A drone's propeller has two folding blades held between an upper and a lower plate, and one design should serve as both, 160,000 a year. The blades turn on bushes 17 mm across and 15 long, 36 mm either side of the shaft, each on an M6 bolt. The pair rocks between two hub cheeks 28 mm apart. In the upper plate a 6 mm cross bolt runs in flanged bushes (8 mm seat, 1 mm flange), its axis 7.5 mm above the blade side. The lower plate holds an 8 mm stop pin, 7.5 mm below its blade side. At full power each blade pulls outward with 3.4 kN and lifts 144 N at 0.48 m from the shaft. Dust, spray and millions of load cycles are normal.

Bush seat and stop pin are both 8 mm and both lie 7.5 mm from the blades, so one reamed bore does either job and the lower plate is simply turned over.

The two plates share the 3.4 kN pull. The blades' lift adds 144 x 0.48 = 69 N m, which acts as a couple on plates 21 mm apart: 3.3 kN more tension in the lower one. Its 25 x 6 mm waist then carries 5.0 kN, about 33 MPa. The cross bore is harder pressed. It leaves 3.5 mm of metal above and below, 181 mm² in all, and the pull runs 4.5 mm off the middle of that section: 28 MPa of tension and 27 MPa of bending make 55 MPa at the blade side. At the bore's edge the notch raises the stress to about 90 MPa. Between standstill and full power that is a swing of 45 MPa either way about a mean of 45 MPa. 6061-T6 bears some 97 MPa fully reversed, so the bore stands the cycling, though with less in hand than the waist.

Forged 6061-T6 has no casting pores and its grain follows the length. The 6 mm plate widens to 33 mm round the bolts and rises to 15 mm over the cross bore, with ribs running down from it. Sides slope for the die.

The bore's cheeks are milled 25.9 mm apart. With two flanges this leaves 0.1 mm of play in the hub. Anodising finishes it.

The model, in build123d:

```python
"""Blade clamp."""

from build123d import *

BOTH = (1, -1)
POST_CHEEK = (14, 20)
TEETER_BUSH = (8, 8, 12, 1)  # seat, length, flange and its thickness
CLAMP_T, CLAMP_R, CLAMP_BOSS, CLAMP_BORE_AT = 6, 16.5, 9, 7.5
CLAMP_HALF = POST_CHEEK[0] - TEETER_BUSH[3] - 0.05
BLADE_BOLT = 36


def hole(at, along, d, depth, **more):
    """A drilled hole; tap: the depth of its thread, ream: finished with a reamer."""
    return dict(at=Vector(at), along=Vector(along), d=d, depth=depth, **more)


UP = (0, 0, 1)
CLAMP_HOLES = [hole((k * BLADE_BOLT, 0, 0), UP, 6.2, CLAMP_T + 1) for k in BOTH]
CLAMP_BORES = [hole((0, CLAMP_HALF, CLAMP_BORE_AT), (0, -1, 0), TEETER_BUSH[0], 2 * CLAMP_HALF + 1, ream=True)]


def rect(x0, x1, y0, y1, r=0):
    with BuildSketch() as sketch:
        with Locations(((x0 + x1) / 2, (y0 + y1) / 2)):
            RectangleRounded(abs(x1 - x0), abs(y1 - y0), r) if r else Rectangle(abs(x1 - x0), abs(y1 - y0))
    return sketch.sketch


def outline(corners, r=0):
    """A polygon with its corners rounded by r, or by a corner's own third number."""
    with BuildSketch() as sketch:
        Polygon(*[c[:2] for c in corners], align=None)
        for corner in corners:
            if radius := corner[2] if len(corner) > 2 else r:
                fillet(sketch.vertices().sort_by_distance((*corner[:2], 0))[0], radius)
    return sketch.sketch


def across_x(corners):
    """The corners of a right half, and their mirror images."""
    return [*corners, *[(-c[0], *c[1:]) for c in reversed(corners)]]


def prism(sketch, z0, z1, draft=0, at=Plane.XY):
    """A sketch extruded from z0 to z1 of a plane, narrowing by draft on the way."""
    solid = Solid.extrude(sketch.face(), (0, 0, z1 - z0))
    if draft:
        solid = solid.draft(solid.faces().sort_by(Axis.Z)[1:-1], Plane((0, 0, 0), z_dir=(0, 0, z1 - z0)), draft)
    return (at.location if isinstance(at, Plane) else at) * Pos(0, 0, z0) * solid


def pad(sketch, z0, z1, draft=0, at=Plane.XY, mode=Mode.ADD):
    add(prism(sketch, z0, z1, draft, at), mode=mode)


def pocket(sketch, z0, z1, draft=0, at=Plane.XY):
    pad(sketch, z0, z1, draft, at, Mode.SUBTRACT)


def drill(holes):
    add([Solid.make_cylinder(h["d"] / 2, h["depth"], Plane(h["at"], z_dir=h["along"])) for h in holes], mode=Mode.SUBTRACT)


def level(part, z):
    """The edges that lie at a height."""
    return [e for e in part.edges() if all(abs((e @ t).Z - z) < 1e-4 for t in (0, 0.3, 0.7, 1))]


raw = False

with BuildPart() as clamp:
    with BuildSketch() as plan:
        Rectangle(2 * BLADE_BOLT, 25)
        with Locations((BLADE_BOLT, 0), (-BLADE_BOLT, 0)):
            Circle(CLAMP_R)
        fillet([v for v in plan.vertices() if abs(v.Y) > 10], 8)
    extrude(amount=CLAMP_T, taper=5)
    fillet(level(clamp, CLAMP_T), 1.5)
    crown = outline(across_x([(CLAMP_BOSS + 3, 0), (CLAMP_BOSS - 1.5, CLAMP_T + CLAMP_BOSS, 6)]))
    add(prism(crown, -20, 20, at=Plane.XZ) & prism(rect(-15, 15, -CLAMP_HALF - 2, CLAMP_HALF + 2), 0, 15, 5))
    add(prism(outline(across_x([(25, 5), (4, 11)])), -10, 10, at=Plane.XZ) & prism(rect(-30, 30, -4, 4), 4, 15, 7))
    if not raw:
        for k in BOTH:
            pocket(rect(-CLAMP_BOSS - 4, CLAMP_BOSS + 4, k * CLAMP_HALF, k * 20), 0, 20)
        drill(CLAMP_HOLES + CLAMP_BORES)

result = clamp.part
```
